A robot's upper arm, from shoulder to elbow. Datum: the shoulder roll axis, which runs fore and aft; y rearward, z up, arm hanging.

- Shoulder: a servo horn at y = −22.5 and an idler disc at y = 22.5, both 20 mm across with four M2 threads on a 14 mm circle. The disc can slide inward 0.3 mm during fitting. The bracket between them is 44 mm deep and, within the arm's width, reaches 18 mm below the axis; it stands left or right, as both arms use this piece. It ends 9 mm short of the axis, and within 12 mm of the axis it is only 42.4 mm deep.
- Elbow axis at z = −82, parallel. Its servo's case: x ±10, y ±18, z −92 to −52; M2 threads on both y faces at x ±7.75, z −68 and −54. Lead sockets on both x faces at y = −10, z = −76.
- The forearm's fork swings round the elbow, its cheeks 45 mm apart. It is held by a like horn at y = 22.5 and a like disc at y = −22.5; round each, an arc 23.5 mm across stands 1 mm inward from the cheek.
- Travel: shoulder 110°, elbow 100°.
- Loads: 0.64 N m held, 3.4 N m at stall.
- 40 a year, indoors.

Held on both sides, the shoulder servo's shaft carries no tilting load, so the top of the arm is a fork. Its cheeks are 3.5 mm thick, with 2.5 mm under each M2 head. Only the horn passes torque: 0.64 N m is 23 N on each of its four screws, and a stall is 121 N.

Screws that small should not also have to find the centre. Ramps at the fork's tips lead it over horn and disc, and a 100° arc, 1 mm high, stops it on centre in each cheek.

A rounded scoop between the cheeks, which reaches 36 mm below the axis at the middle, clears the bracket. Beside and below it the arm narrows from 52 to 44 mm, so that it fits inside the forearm's fork with 0.5 mm a side. Round the elbow axis and below it, it is cut back to 42.4 mm, which clears that fork's arcs by 0.3 mm a side. The elbow servo slides in from below, and slots on both sides reach its sockets.

It is printed in PETG on its side. The layers then run along the cheeks, which would split most easily if they were stacked upright.

The model, in FreeCAD:

```python
"""Upper arm."""

import FreeCAD as App
import Part
from FreeCAD import Vector
import math

UPPER_ARM = 82                                   # roll axis to elbow


class LARGE:
    """Large servo."""
    near, far, width, face = 10, 30, 20, 18
    horn, grip = 22.5, 2.5                       # grip: print under a horn screw
    rows, across = (14, 28), 15.5


HORN_D = 20
HORN_PCD = 14
POCKET_PLAY, FACE_PLAY, RUN_PLAY = 0.2, 0.15, 0.3            # a side, a face, on a diameter
CASE_GRIP = 2.5                                  # print under a case screw
HORN_ROOM = HORN_D + 1
HORN_PILOT, PILOT_DEPTH, HORN_HOLE = HORN_D + 0.1, 1, 2.2    # a link centres on its horn's rim; its screws bear in ISO 273 fine holes
CRADLE_D, CRADLE_SPAN, FORK_RAMP = 23.5, 100, (3, 0.8)       # the pilot in a fork, and the lead-in at its tips
CLEAR = {2: 2.4, 2.2: 2.5, 3: 3.4, 5: 5.5}
HEAD_ROOM = {2: 4.6, 3: 6.8, 5: 10.5}
LEAD_IN = 0.5
ARM_W, ARM_Y, FORK_Y = 27, 22, 26                # width; half depth of a link and of the fork over it
SCOOP_Z, TAPER_Z, UPPER_END, ARM_BEVEL = (-17, -36), -60, -90, 0.8
X, Y, Z = Vector(1, 0, 0), Vector(0, 1, 0), Vector(0, 0, 1)


def at(x, y, z, up=Z, along=None):
    """A place whose z axis points up."""
    if along is None:
        turn = App.Rotation(Z, up)
    else:
        turn = App.Rotation(along, up.cross(along), up, "ZXY")
    return App.Placement(Vector(x, y, z), turn)


def polar(radius, degrees):
    return radius * math.cos(math.radians(degrees)), radius * math.sin(math.radians(degrees))


def block(x0, x1, y0, y1, z0, z1, place=App.Placement()):
    box = Part.makeBox(x1 - x0, y1 - y0, abs(z1 - z0), Vector(x0, y0, min(z0, z1)))
    return box.transformed(place.toMatrix())


def rounds(places, d, z0, z1):
    """A cylinder along the z axis of each place."""
    cylinder = Part.makeCylinder(d / 2, abs(z1 - z0), Vector(0, 0, min(z0, z1)))
    return [cylinder.transformed(p.toMatrix()) for p in places]


def rectangle(w, h, place):
    """A rectangular wire centred on a place."""
    corners = [Vector(x * w / 2, y * h / 2, 0) for x, y in ((-1, -1), (1, -1), (1, 1), (-1, 1), (-1, -1))]
    return Part.makePolygon([place.multVec(c) for c in corners])


def corner_arc(before, corner, after, radius):
    """The start, middle and end of the arc that rounds a corner."""
    u, v = (before - corner).normalize(), (after - corner).normalize()
    half_angle = u.getAngle(v) / 2
    reach = radius / math.tan(half_angle)
    middle = corner + (u + v).normalize() * (radius / math.sin(half_angle) - radius)
    return corner + u * reach, middle, corner + v * reach


def screw_holes(places, size, grip, room):
    """A clearance hole under each screw's head, and a counterbore over it."""
    return rounds(places, CLEAR[size], -grip - 0.2, 0.2) + rounds(places, HEAD_ROOM[size], 0, room)


def horn_screws(servo, place, side=1):
    """The four screws on a horn (side 1) or an idler disc (side -1)."""
    return [place * at(*polar(HORN_PCD / 2, a), side * (servo.horn + servo.grip), Z * side) for a in range(0, 360, 90)]


def horn_holes(servo, place, room, sides=(1,)):
    """Close holes for the horn screws, and a counterbore over each."""
    heads = [p for side in sides for p in horn_screws(servo, place, side)]
    return rounds(heads, HORN_HOLE, -servo.grip - 0.2, 0.2) + rounds(heads, HEAD_ROOM[2], 0, room)


def case_screws(servo, place, sides=(1, -1)):
    return [place * at(x, y * servo.across / 2, side * (servo.face + CASE_GRIP), Z * side) for side in sides for x in servo.rows for y in (-1, 1)]


def servo_pocket(servo, place):
    """The room for a servo's case."""
    y, z = servo.width / 2 + POCKET_PLAY, servo.face + FACE_PLAY
    return block(-servo.near - POCKET_PLAY, servo.far + POCKET_PLAY, -y, y, -z, z, place)


def pocket_mouth(servo, place, x, out, size=LEAD_IN):
    """The lead-in of a servo's pocket, whose mouth lies at x and looks toward +x (out 1) or -x."""
    w, h = servo.width + 2 * POCKET_PLAY, 2 * (servo.face + FACE_PLAY)
    return Part.makeLoft([rectangle(w + more, h + more, place * at(x + out * step, 0, 0, X, Y)) for step, more in ((-size, 0), (size, 4 * size))], True, True)


def horn_ways(servo, place, depth=12):
    """The room for horn and idler on both faces, open toward the near end."""
    reach = servo.face + depth
    return rounds([place], HORN_ROOM, -reach, reach) + [block(-30, 0, -HORN_ROOM / 2, HORN_ROOM / 2, -reach, reach, place)]


ELBOW_SERVO = at(0, 0, -UPPER_ARM, Y, Z)
ACROSS = at(0, 0, 0, -Y, X)                      # a fore-and-aft axis through a piece's origin


def cradle(y):
    """The arc in a fork's cheek that horn or idler disc stops against."""
    outer, inner = [
        [Vector(x, y, z) for x, z in (polar(d / 2, 270 + s * CRADLE_SPAN / 2) for s in (-1, 0, 1))]
        for d in (CRADLE_D, HORN_PILOT)
    ]
    return Part.Face(Part.Wire([
        Part.Arc(*outer).toShape(),
        Part.makeLine(outer[2], inner[2]),
        Part.Arc(*inner[::-1]).toShape(),
        Part.makeLine(inner[0], outer[0]),
    ]))


def fork_seats(fork):
    """In both cheeks of a fork: the ramp at the tip, the cradle and the screw holes."""
    (length, rise), tip = FORK_RAMP, ARM_W / 2
    ramp = Part.makeLoft([rectangle(2 * ARM_W, 2 * (LARGE.horn + more), at(0, 0, z)) for z, more in ((tip - length, 0), (tip + length, 2 * rise))], True, True)
    fork = fork.cut(ramp)
    for s in (-1, 1):
        fork = fork.fuse(cradle(s * LARGE.horn).extrude(Y * (-s * PILOT_DEPTH)))
    fork = fork.removeSplitter()
    for hole in horn_holes(LARGE, ACROSS, 3, (1, -1)):
        fork = fork.cut(hole)
    return fork


def cradle_ways(place):
    """The room for a fork's cradles on both faces of the link under it."""
    r, low = CRADLE_D / 2 + RUN_PLAY, LARGE.horn - PILOT_DEPTH - RUN_PLAY
    ways = []
    for s in (-1, 1):
        ways += rounds([place], 2 * r, s * low, s * FORK_Y)
        ways.append(block(-30, 0, -ARM_W, ARM_W, s * low, s * FORK_Y, place))
    return ways


r = ARM_W / 2
top = Part.Arc(Vector(-r, -FORK_Y, 0), Vector(0, -FORK_Y, r), Vector(r, -FORK_Y, 0)).toShape()
sides = Part.makePolygon([Vector(r, -FORK_Y, 0), Vector(r, -FORK_Y, UPPER_END), Vector(-r, -FORK_Y, UPPER_END), Vector(-r, -FORK_Y, 0)])
arm = Part.Face(Part.Wire([top, *sides.Edges])).extrude(Y * (2 * FORK_Y))

# it tapers from the fork to the elbow
half = [(ARM_Y, UPPER_END), (ARM_Y, TAPER_Z), (FORK_Y, SCOOP_Z[0]), (FORK_Y, ARM_W)]
points = [Vector(-ARM_W, y, z) for y, z in half + [(-y, z) for y, z in half[::-1]]]
outline, last = [], points[0]
for before, corner, after in zip(points, points[1:], points[2:] + points[:1]):
    if UPPER_END < corner.z < 0:
        start, middle, end = corner_arc(before, corner, after, 60)
        outline += [Part.makeLine(last, start), Part.Arc(start, middle, end).toShape()]
        last = end
    else:
        outline.append(Part.makeLine(last, corner))
        last = corner
outline.append(Part.makeLine(last, points[0]))
taper = Part.Face(Part.Wire(outline)).extrude(X * (2 * ARM_W))
arm = arm.common(taper).removeSplitter()
arm = arm.makeFillet(1.5, [
    e for e in arm.Edges
    if abs(e.CenterOfMass.y) > ARM_Y - 1 and e.CenterOfMass.z > UPPER_END + 1 and (abs(e.CenterOfMass.x) > 1 or e.CenterOfMass.z > 1)
])

# the fork and its scoop
centre = Vector(-ARM_W, 0, SCOOP_Z[0])
left, right = centre - Y * LARGE.horn, centre + Y * LARGE.horn
scoop = Part.Ellipse(right, centre - Z * (SCOOP_Z[0] - SCOOP_Z[1]), centre).toShape(0, math.pi)
cheeks = Part.makePolygon([left, left + Z * 40, right + Z * 40, right])
arm = arm.cut(Part.Face(Part.Wire([scoop, *cheeks.Edges])).extrude(X * (2 * ARM_W)))
arm = arm.makeChamfer(ARM_BEVEL, [
    e for e in arm.Edges
    if all(abs(abs(v.Y) - LARGE.horn) < 0.01 for v in e.Vertexes) and (abs(e.CenterOfMass.x) > 1 or e.CenterOfMass.z > 1)
])
arm = arm.makeChamfer(ARM_BEVEL, [e for e in arm.Edges if e.BoundBox.ZMax < UPPER_END + 0.1])

for room in [
    servo_pocket(LARGE, ELBOW_SERVO),
    pocket_mouth(LARGE, ELBOW_SERVO, UPPER_END + UPPER_ARM, -1),
    *horn_ways(LARGE, ELBOW_SERVO),
    *cradle_ways(ELBOW_SERVO),
    block(-ARM_W, ARM_W, -12.4, -7.6, 0.5 - UPPER_ARM, 11.5 - UPPER_ARM),   # slots at the sockets
    *screw_holes(case_screws(LARGE, ELBOW_SERVO), 2, CASE_GRIP, 4),
]:
    arm = arm.cut(room)
arm = fork_seats(arm)

result = arm.removeSplitter()
Part.show(result)
```
